What a desktop biped stands on, under its left foot. Use the point below the ankle as datum: x outward, y to the rear.

1. Above it lies a flat metal plate that will follow this part's outline. Four M2 screws come through from below, at x ±4.5, y 4.5 and −28. Their heads are 4 mm across and 1.6 mm high.
2. The robot weighs 11 N, and its centre of mass is about 188 mm above the desk, over the ankles. Held stiff on both feet, it must not tip on a slope of 8 degrees in any direction.
3. With the legs straight down, which is the narrowest stance to reckon with, the ankles are 48 mm apart, so the robot's midline is at x −24. Normally the legs splay 3 degrees, and the ankles stand 65 mm apart. The right foot must stay clear.
4. No metal may touch or scratch the desk.
5. Yearly need: 100. A mould is out of the question.

An 8 degree slope moves the load by 188 x tan 8 = 26 mm. The heel therefore reaches 35 mm back, good for 10.5 degrees, and the toe 56 mm forward, for 16.5. Sideways both feet work together: the outer edge at 23 mm lies 47 mm from the midline, good for 14 degrees. The inner edge needs only 13 mm, and 22 mm stay free between the feet when they stand parallel.

Acetal keeps metal off the desk and mills cleanly from plate, which suits 100 a year without a mould. The sole is 4 mm thick. Counterbores 5 mm wide and 2.7 mm deep sink the screw heads 1.1 mm below the surface and leave 1.3 mm of plastic to clamp.

The corners are rounded, most at the outer toe with 14 mm, and the lower edge has a 0.3 mm chamfer.

The part in OpenSCAD (millimetres):

```openscad
/* Left sole. */

$fn = 96;

CLEAR_M2 = 2.2;
HORN_SQUARE = 9;
SOLE_T = 4;
FOOT_IN = 13;
FOOT_OUT = 23;
TOE_Y = -56;
HEEL_Y = 35;
TOE_IN_R = 7;
TOE_OUT_R = 14;
HEEL_R = 6;
TOE_BOLT = 28;
FOOT_BOLTS = [for (y = [HORN_SQUARE / 2, -TOE_BOLT], x = [-1, 1]) [x * HORN_SQUARE / 2, y]];
COUNTERBORE_D = 5;
COUNTERBORE = 2.7;
SOLE_CHAMFER = 0.3;
eps = 0.01;

// Rounded corner post, chamfered at the bottom
module corner(x, y, r) {
    translate([x, y, 0]) {
        cylinder(h = SOLE_CHAMFER, r1 = r - SOLE_CHAMFER, r2 = r);
        translate([0, 0, SOLE_CHAMFER])
            cylinder(h = SOLE_T - SOLE_CHAMFER, r = r);
    }
}

module foot_blank() {
    hull() {
        corner(-FOOT_IN + TOE_IN_R, TOE_Y + TOE_IN_R, TOE_IN_R);
        corner(FOOT_OUT - TOE_OUT_R, TOE_Y + TOE_OUT_R, TOE_OUT_R);
        corner(FOOT_OUT - HEEL_R, HEEL_Y - HEEL_R, HEEL_R);
        corner(-FOOT_IN + HEEL_R, HEEL_Y - HEEL_R, HEEL_R);
    }
}

difference() {
    foot_blank();
    for (p = FOOT_BOLTS)
        translate([p[0], p[1], -eps]) {
            cylinder(h = SOLE_T + 2 * eps, d = CLEAR_M2);
            cylinder(h = COUNTERBORE + eps, d = COUNTERBORE_D);
        }
}
```
